A pool robot's bottom lid is held at each end by a sliding latch, worked with wet fingers from below. Each must carry 100 N when the robot is lifted full of water.

Heights count from the lid's lower face, and x outward from the centre of the guide slot's round outer end. The slot is 8.4 mm wide through 9 mm of lid and allows 8 mm of travel inward. The lid's face supports the latch out to x = 32.7. The keeper spans x = 35 to 39.5. Its window is 13 mm wide and runs from 0.5 mm above the face to 3.6 mm below it. Two rails 22.5 mm apart flank the latch. Above the lid go a wave washer (8.4 × 15 mm, free height 1.5 mm, 20 N/mm), a wide washer and a 4.2 mm tapping screw. The latch must stay where it is pushed. 12,000 a year, in chlorinated water.

Acetal slides well when wet and doesn't swell, so the latch runs directly on the lid. It is one moulding: a finger pad, a tongue and a round stem.

The pad is 45 × 22 mm, guided by the rails, with five ribs 1 mm high for the finger. The tongue is 12 mm wide and 3.2 mm thick and ends at x = 40, just through the keeper. Pulled back 8 mm, it clears the keeper by 3 mm. The load acts 4.6 mm beyond the lid's support, so bending is 100 × 4.6 / 20.5 mm³ = 22 MPa, which acetal carries easily. A chamfer under the tip, 2 mm long and 1 mm high, helps it into the window.

The 8 mm stem ends 0.7 mm above the lid's guide. The washer on top of it squeezes the wave washer from 1.5 to 0.7 mm, which gives 16 N of preload. Friction from that holds the latch open or shut. The stem is cored for the screw.

The part in build123d (millimetres):

```python
"""Latch, shut. z = 0 is the lid's upper face, 3 mm above the lower face from which the brief counts; x counts as in the brief."""

import math
from functools import cache
from build123d import *

WALL, DRAFT, SLIGHT = 3, 1, 0.6
PILOT = {2.9: 2.3, 3.5: 2.8, 4.2: 3.3}  # holes for thread-forming screws
LATCH = (45, 22)
TONGUE = (40, 12)
CUT = Mode.SUBTRACT
XY = Plane.XY
XZ = Plane.XZ


def slope(degrees):
    return math.tan(math.radians(degrees))


def oblong(x, y, r=0):
    """A rectangle between (low, high) or to each side, with round corners."""
    (x0, x1), (y0, y1) = (v if isinstance(v, tuple) else (-v, v) for v in (x, y))
    return [(x0, y0, r), (x1, y0, r), (x1, y1, r), (x0, y1, r)]


def outline(points, inset=0):
    """A face through anticlockwise corners (x, y, radius). inset moves all sides inward, or each by its own amount."""
    count = len(points)
    insets = inset if isinstance(inset, list) else [inset] * count
    corners = [Vector(*p[:2]) for p in points]
    ways = [(corners[(k + 1) % count] - corners[k]).normalized() for k in range(count)]
    bends = []
    for k, p in enumerate(points):
        a, b = ways[k - 1], ways[k]
        sine = a.cross(b).Z
        at = corners[k] + (b * insets[k - 1] - a * insets[k]) / sine
        r = max(p[2] - math.copysign(1, sine) * (insets[k - 1] + insets[k]) / 2, 0.3) if len(p) > 2 and p[2] else 0
        half = math.acos(a.dot(b)) / 2
        bends.append((at - a * r * math.tan(half), at + (b - a).normalized() * r * (1 / math.cos(half) - 1), at + b * r * math.tan(half), r))
    edges = []
    for k, (start, middle, end, r) in enumerate(bends):
        if r:
            edges.append(Edge.make_three_point_arc(start, middle, end))
        edges.append(Edge.make_line(end, bends[(k + 1) % count][0]))
    return Face(Wire(edges))


def prism(points, plane, start, end, draft=DRAFT, inset=0):
    """An outline drawn from start to end along the plane's normal; it narrows toward end by the draft."""
    sketches = [plane.offset(at) * outline(points, inset + abs(at - start) * slope(draft)) for at in (start, end)]
    with BuildPart() as feature:
        if draft:
            loft(sketches, ruled=True)
        else:
            extrude(sketches[0], amount=end - start, dir=plane.z_dir)
    return feature.solid()


def pegs(plane, places, d, start, end, draft=DRAFT):
    """Round bosses or holes of diameter d at start."""
    frames = [Plane(plane.from_local_coords((*p, start)), x_dir=plane.x_dir, z_dir=plane.z_dir * math.copysign(1, end - start)) for p in places]
    high = abs(end - start)
    return [Solid.make_cone(d / 2, d / 2 - high * slope(draft), high, f) if draft else Solid.make_cylinder(d / 2, high, f) for f in frames]


def peg(plane, at, *sizes):
    return pegs(plane, [at], *sizes)[0]


def pilots(plane, places, screw, start, end):
    """Moulded holes for thread-forming screws."""
    return pegs(plane, places, PILOT[screw] + 0.1, start, end, SLIGHT)


def row(count, pitch):
    return [(k - (count - 1) / 2) * pitch for k in range(count)]


LATCH_GUIDE = 6
LATCH_STEM = LATCH_GUIDE + 0.7


@cache
def make_latch():
    with BuildPart() as part:
        add(prism(oblong(LATCH[0] / 2, LATCH[1] / 2, 2), XY, -WALL, -6.2))
        add(prism(oblong((0, TONGUE[0]), TONGUE[1] / 2, 2), XY, -WALL, -6.2))
        add([prism(oblong((x - 1, x + 1), 8), XY, -6.2, -7.2, 15) for x in row(5, 6)])
        add(peg(XY, (0, 0), 8, -WALL, LATCH_STEM, SLIGHT))
        add(pilots(XY, [(0, 0)], 4.2, LATCH_STEM, -4), mode=CUT)
        add(prism([(TONGUE[0] - 2, -6.2), (TONGUE[0], -6.2), (TONGUE[0], -5.2)], XZ, -TONGUE[1], TONGUE[1], 0), mode=CUT)  # lead-in
    return part.part


result = make_latch()
```
